The inner wing panels of our drone have a constant section: chord 490, thickness 73, camber 20 mm, skins 0.8 mm. Five ribs per side shape each panel; I want one design for all, 400 a year.

Positions are aft of the leading edge / above the chord plane, in mm:
- main spar sleeve, 36.7 diameter: 147 / 20
- rear spar sleeve, 21.8: 332 / 14
- latch pin bore, 10.8: 242 / 16, with M3 screws 12.5 fore and aft
- power plug, 24: 72 / 26; servo plug, 12: 107 / 22; each has a 2.8 half-round key aft
- M4 screws: 127 / 5.5 and 312 / 5.5
- shelf tab, 12 × 3: 72 / 5
- nose rod, 8: 5 / 0

Stringers 4 mm square lie under both skins at 8% of chord and every 11% after. On top, the third is a strip 3 wide and 10 deep.

The boom's twist, about 105 N m per panel, must pass from skins to sleeves.

One rib with every hole costs a few spare openings at some stations, but gives one cutting file and no mix-ups. It is laser-cut from 3 mm plywood and sealed.

The outline lies one skin and a 0.15 mm glue line inside the section and stops at 97% of the chord, where little depth is left.

Twist enters round the edge and leaves at the two sleeves, so the web between them has no lightening window. Windows are cut only ahead, from 22 to 50 mm, and behind, from 352 to 392 mm. They stay 10 mm inside the surface.

The sleeve holes are 0.2 mm over size for glue. The plug holes carry a notch for the key, so a plug cannot be bonded in turned.

Notches locate nose rod and stringers. The deep strip is halved into the rib by 5 mm, which fixes the rib's station and keeps it from turning on the sleeves.

CAD program (FreeCAD, mm):

```python
"""Inner rib. Solid between the two sleeves, where it passes the boom's twist from the skins to the tubes.

X runs aft and Y up, from the aircraft's origin: the leading edge lies at X 548, the chord plane at Y 378."""

import math
import FreeCAD as App
import Part
from FreeCAD import Vector

BOND = 0.15  # glue line between a skin and what it covers, or between two skins
PLY = 3
SIDES = (1, -1)  # upper, lower; for the latch screws aft, fore
CLEAR = {3: 3.4, 4: 4.5, 5: 5.5, 6: 6.6}  # clearance holes of metric screws
SLOT_PLAY = 0.2
WING_Y, WING_Z, KINK_X, TIP_X = 548, 378, 620, 1640
ROOT_FOIL, TIP_FOIL = (490, 73, 20), (266, 45, 12)
WING_SKIN = 0.8
POWER_WAY = (620, 404)
SERVO_WAY = (655, 400)
MAIN_SPAR = (695, 398)
LATCH = (790, 394)
REAR_SPAR = (880, 392)
MAIN_SLEEVE = (36.7, 35.3)
REAR_SLEEVE = (21.8, 20.4)
NOSE_ROD = 8
INNER_RIBS = (119, 299, 479, 554, 614)  # inboard faces
OUTER_RIBS = (623, 800, 940, 1080, 1260, 1440)
STRINGER, COMB, SHARES = 4, 10, [0.08 + 0.11 * k for k in range(8)]  # stringers under both skins, at these shares of the chord
STRINGERS = {  # length; and for each row of them the first rib, the skin, and which of the shares
    "Inner stringer": (498, [(INNER_RIBS[0], 1, (0, 1, 3, 4, 5, 6, 7))]),
    "Lower stringer": (363, [(INNER_RIBS[0], -1, range(8)), (OUTER_RIBS[4], -1, (3, 4))]),
    "Outer stringer": (996, [(OUTER_RIBS[0], 1, (0, 1, 3, 4)), (OUTER_RIBS[0], -1, (0, 1, 2))]),
    "Root stringer": (464, [(OUTER_RIBS[0], 1, (5,)), (OUTER_RIBS[0], -1, (3, 4, 5))]),
    "Short stringer": (183, [(OUTER_RIBS[0], side, (6, 7)) for side in SIDES])}
HARDPOINT_FOOT = 12
HARDPOINT_SCREW = -20
LATCH_SCREW_Y = 12.5
LATCH_BORE = 10.8
POWER_PLUG = (24, 30, 2)
SERVO_PLUG = (12, 16.8, 3)
PLUG_KEY = 2.8
SHELF_TAB = 12
BOOM_Z = 355
BOOM = (70, 45, 19)
BOOM_TOP = BOOM_Z + BOOM[1] / 2


def foil_point(u, side, shape, edge, inset=0.0):
    """A point of a NACA four-digit section at u squared of its chord. edge: half the thickness of the trailing edge."""
    chord, thickness, camber = shape

    def outside(v):
        x = v * v
        half = 5 * thickness * (0.2969 * v - 0.126 * x - 0.3516 * x ** 2 + 0.2843 * x ** 3 - 0.1036 * x ** 4)
        return Vector(chord * x, camber * x * (1 - x) * (4.85 - 1.9 * x) + side * (half + edge * x), 0)

    way = (outside(u + 1e-5) - outside(u - 1e-5)).normalize()
    return outside(u) + Vector(way.y * (1 - u ** 12), -way.x * (1 - u ** 12) - u ** 12, 0) * (side * inset)


def flank(side, shape, edge, inset=0.0, until=1.0):
    """The upper or lower curve of a section, from its nose to a share of its chord."""
    step = math.sqrt(until) / 12
    point = lambda u: foil_point(u, side, shape, edge, inset)
    ways = [(point(u + 1e-3) - point(u - 1e-3)) * (step / 2e-3) for u in (0, 12 * step)]
    points = [point(k * step) for k in range(13)]

    # poles of the cubic spline through the points, with these speeds at its ends
    poles = [points[0], points[0] + Vector(0, ways[0].y, 0) * (1 / 3), *points[1:-1], points[-1] - ways[1] * (1 / 3), points[-1]]
    for _ in range(60):
        for k in range(1, 12):
            before, after = 3 if k == 1 else 2, 3 if k == 11 else 2
            poles[k + 1] = (points[k] * 12 - poles[k] * before - poles[k + 2] * after) * (1 / (12 - before - after))
    curve = Part.BSplineCurve()
    curve.buildFromPolesMultsKnots(poles, [4] + [1] * 11 + [4], [float(k) for k in range(13)], False, 3)
    return curve


def foil(shape, edge, inset=0.0, until=1.0):
    upper, lower = (flank(side, shape, edge, inset, until) for side in SIDES)
    end = Part.LineSegment(upper.EndPoint, lower.EndPoint)
    return Part.Wire([upper.toShape(), end.toShape(), lower.toShape()])


def wing_foil(x):
    share = max(x - KINK_X, 0) / (TIP_X - KINK_X)
    return tuple(a + (b - a) * share for a, b in zip(ROOT_FOIL, TIP_FOIL))


def wing_height(x, y, side, inset=0.0):
    """The height of the wing's upper or lower surface."""
    low, high = 0.0, 1.0
    for _ in range(24):
        point = foil_point((low + high) / 2, side, wing_foil(abs(x)), WING_SKIN, inset)
        low, high = ((low + high) / 2, high) if point.x < y - WING_Y else (low, (low + high) / 2)
    return WING_Z + point.y


def through(wire):
    """A cutter of this outline, through the whole ply."""
    return Part.Face(wire).extrude(Vector(0, 0, PLY + 2)).translated(Vector(0, 0, -1))


def polygon(points):
    return Part.makePolygon([*points, points[0]])


def keyed_hole(at, d):
    """A hole 0.2 over a plug's body, notched for its key toward x."""
    body, key = d / 2 + 0.1, PLUG_KEY / 2 + 0.1
    x = (body ** 2 - key ** 2 + (d / 2) ** 2) / d  # where the two circles meet
    y = math.sqrt(body ** 2 - x ** 2)
    center = Vector(*at, 0)
    upper, lower = center + Vector(x, y, 0), center + Vector(x, -y, 0)
    return Part.Wire([
        Part.Arc(upper, center + Vector(-body, 0, 0), lower).toShape(),
        Part.Arc(lower, center + Vector(d / 2 + key, 0, 0), upper).toShape()])


def nose_slot():
    """The nose rod's slot, open to the front."""
    r, x = NOSE_ROD / 2 + 0.1, WING_Y + WING_SKIN + BOND + NOSE_ROD / 2
    upper, lower = Vector(x, WING_Z + r, 0), Vector(x, WING_Z - r, 0)
    sides = Part.makePolygon([upper, Vector(WING_Y, WING_Z + r, 0), Vector(WING_Y, WING_Z - r, 0), lower])
    return Part.Wire([*sides.Edges, Part.Arc(lower, Vector(x + r, WING_Z, 0), upper).toShape()])


def stringer_seat(x, share, side):
    """A frame on the inside of a skin: its origin, X outboard at a constant share of the chord, and Z out through the skin."""
    def inside(x, share):
        point = foil_point(math.sqrt(share), side, wing_foil(x), WING_SKIN, WING_SKIN + BOND)
        return Vector(x, WING_Y + point.x, WING_Z + point.y)

    along, aft = inside(x + 1, share) - inside(x, share), inside(x, share + 0.001) - inside(x, share - 0.001)
    out = along.cross(aft) * side
    return inside(x, share), along.normalize(), out.normalize()


def stringer_rows(name):
    """First rib, share and skin of each stringer of a kind, in one wing."""
    return [(x, SHARES[k], side) for x, side, row in STRINGERS[name][1] for k in row]


def rib(x, end, holes, windows, plugs, slots=()):
    """A wing rib whose inboard face lies at x, notched for nose rod, stringers and comb"""
    middle, shape = x + PLY / 2, wing_foil(x + PLY)
    notches = {(share, side, STRINGER, STRINGER) for name, (length, _) in STRINGERS.items() for first, share, side in stringer_rows(name) if first < middle < first + length}
    outline = foil(shape, WING_SKIN, WING_SKIN + BOND, (end - WING_Y) / shape[0])
    outline.translate(Vector(WING_Y, WING_Z, 0))
    part = Part.Face(outline).extrude(Vector(0, 0, PLY))

    cutters = [through(nose_slot())]
    for share, side, wide, deep in [*sorted(notches), (SHARES[2], 1, PLY, COMB / 2)]:
        origin, along, out = stringer_seat(middle, share, side)
        center = Vector(origin.y, origin.z, 0)
        up = Vector(out.y, out.z, 0).normalize()
        across = Vector(up.y, -up.x, 0) * ((wide + SLOT_PLAY + PLY * abs(along.y)) / 2)
        up = up * (deep + SLOT_PLAY / 2)
        cutters.append(through(polygon([center - across - up, center + across - up, center + across + up, center - across + up])))
    for at, d in holes:
        cutters.append(Part.makeCylinder(d / 2, PLY + 2, Vector(*at, -1)))
    for at, plug in plugs:
        cutters.append(through(keyed_hole(at, plug[0])))
    for at, size in slots:
        cutters.append(Part.makeBox(size[0], size[1], PLY + 2, Vector(at[0] - size[0] / 2, at[1] - size[1] / 2, -1)))
    for first, last in windows:
        window = through(polygon([Vector(y, wing_height(x + PLY, y, side, 10), 0) for y, side in ((first, -1), (last, -1), (last, 1), (first, 1))]))
        cutters.append(window.makeFillet(4, [e for e in window.Edges if e.BoundBox.ZLength > PLY]))
    return part.cut(cutters)


HARDPOINT_SCREWS = [(spar[0] + HARDPOINT_SCREW, BOOM_TOP + HARDPOINT_FOOT / 2) for spar in (MAIN_SPAR, REAR_SPAR)]
PLUG_SHELF_Z = BOOM_TOP + 2 * POWER_PLUG[2]

holes = [(MAIN_SPAR, MAIN_SLEEVE[0] + 0.2), (REAR_SPAR, REAR_SLEEVE[0] + 0.2), (LATCH, LATCH_BORE + 0.2), *[(at, 4.1) for at in HARDPOINT_SCREWS]]
holes += [((LATCH[0] + side * LATCH_SCREW_Y, LATCH[1]), CLEAR[3]) for side in SIDES]
mortise = ((POWER_WAY[0], PLUG_SHELF_Z + PLY / 2), (SHELF_TAB + SLOT_PLAY, PLY + SLOT_PLAY))

result = rib(INNER_RIBS[0], WING_Y + 0.97 * ROOT_FOIL[0], holes, [(570, 598), (900, 940)], [(POWER_WAY, POWER_PLUG), (SERVO_WAY, SERVO_PLUG)], [mortise])
Part.show(result)
```
